Two of these shafts carry the moving plate of a linear unit with 40 mm stroke; 10,000 are needed a year. Distances in mm run back from the shaft's end face in the plate.

- Plate: seat 2 deep, 10.02 across its arcs and 9.3 between two flats. An M5 screw enters the shaft by 9.3 and is tightened to 8 N m; the shaft must not turn meanwhile.
- Two recirculating ball bushings, 10 mm bore. Retracted they cover 5 to 31 and 32 to 58; at full stroke 45 to 71 and 72 to 98. Every ball row must stay supported, and the shaft enters the bushings tail first.
- Load per shaft: 41 N across it, acting 58 ahead of the end face; as a static limit, 415 N across it, midway between the bushings.
- Open to workshop air, with light grease.

Balls run directly on this surface, so it has to be hard and round. I cut lengths of induction-hardened, ground and chromed shafting, 10 mm h6 at 60 HRC. Only the ends need work.

The plate holds the shaft in 7 mm of round bore besides the 2 mm seat, so each of the brief's distances to the bushings grows by 7 mm. The length is 106 mm. The tail chamfer is 0.9 mm long, so the full diameter reaches just past 105 mm, where the last bushing then ends at full stroke. The chamfer also leads the shaft into the balls.

The load bends the shaft by 41 × 123 = 5.0 N m at the nearer bushing, or 51 MPa. The static limit bends it by 415 × 69.5 = 29 N m where it enters the plate, about 310 MPa with the thread's weakening. The shaft stands that.

The 2 mm seat alone would not hold it. There the static limit puts 415 × 71.5 = 30 N m on the screwed joint: 8 N m clamps it with about 8 kN, and with a core radius of 1.6 mm its end face stays shut to only 8 × 1.6 = 12.8 N m. So a round 10 H7 bore, 7 deep, holds the shaft behind the keyed seat, set in retaining compound that cures once the screw is tight. Of the 415 × 73 = 30.3 N m about that bore's middle, the clamped end face takes 12.8 N m. The other 17.5 N m press the bore's walls with 6 × 17,500 / (10 × 7²) = 214 MPa, which a plate of C45 steel stands.

I ask the plate's designer for this bore in a plate 7 mm thicker, with the piston rod's screw sunk 7 mm deeper. More thickness would push the load too far out: at full stroke the two shafts' 2 × 41 × 136.5 = 11.2 N m already reach the guide's pitch limit.

The plate end is tapped M5 in the soft core, 11 mm deep. Two flats, 9 mm apart, are ground into the hard case and key the shaft in its seat while the screw is tightened. They are 2.5 mm long and stay clear of the bushings.

CAD program (build123d, mm):

```python
"""Guide rod. z = 0 is the tail."""

from math import radians, tan
from build123d import *

M5 = 5
M5_CORE = 4.2
M5_SINK = 5.5
DRILL_POINT = 118
LEAD_ANGLE = 30  # between the tail's chamfer and the axis
EDGE = 0.3
HOUSING_L = 78
YOKE_GAP = 2
ROD_SEAT_DEPTH = 2
GUIDE_HOLD = 7  # round 10 H7 bore in the yoke, between its rear face and the keyed seat; retaining compound
GUIDE_D, GUIDE_TAIL, GUIDE_LEAD = 10, 17, 0.5  # h6
GUIDE_FLATS = 9
FLATS_L = 2.5
ROD_THREAD, ROD_DRILLED = 11, 14
YOKE_Y = HOUSING_L + YOKE_GAP
ROD_END_Y = YOKE_Y + ROD_SEAT_DEPTH
GUIDE_L = GUIDE_TAIL + ROD_END_Y + GUIDE_HOLD


def lead(rise):
    """Length of a lead-in cone that rises so much a side."""
    return rise / tan(radians(LEAD_ANGLE))


def point(d):
    """Length of a drill's point."""
    return d / 2 / tan(radians(DRILL_POINT / 2))


def half_section(*corners):
    """A half section about Z, from corners (diameter, z)."""
    with BuildSketch(Plane.XZ) as section:
        Polygon(*[(d / 2, z) for d, z in corners], align=None)
    return section.sketch


def cutter(*corners):
    """What a hole takes away under a face at z = 0, from corners (diameter, depth)."""
    last_d, last_depth = corners[-1]
    flat_floor = [(0, -last_depth)] if last_d else []
    with BuildPart() as hole:
        revolve(half_section((0, 0), *[(d, -depth) for d, depth in corners], *flat_floor), Axis.Z)
    return hole.part


def tapped(thread, drilled):
    """A blind, countersunk M5 hole."""
    return cutter((M5_SINK, 0), (M5, (M5_SINK - M5) / 2), (M5, thread), (M5_CORE, thread), (M5_CORE, drilled), (0, drilled + point(M5_CORE)))


with BuildPart() as rod:
    revolve(half_section((0, 0), (GUIDE_D - 2 * GUIDE_LEAD, 0), (GUIDE_D, lead(GUIDE_LEAD)), (GUIDE_D, GUIDE_L), (0, GUIDE_L)), Axis.Z)
    chamfer(rod.edges().group_by(Axis.Z)[-1], EDGE)
    hole = tapped(ROD_THREAD, ROD_DRILLED)
    with Locations((0, 0, GUIDE_L)):
        add(hole, mode=Mode.SUBTRACT)
    # The flats key the rod in the yoke while its screw is tightened; they never reach a bushing
    with Locations([(i * (GUIDE_FLATS + GUIDE_D) / 2, 0, GUIDE_L - FLATS_L / 2) for i in (-1, 1)]):
        Box(GUIDE_D, GUIDE_D, FLATS_L, mode=Mode.SUBTRACT)

result = rod.part
```
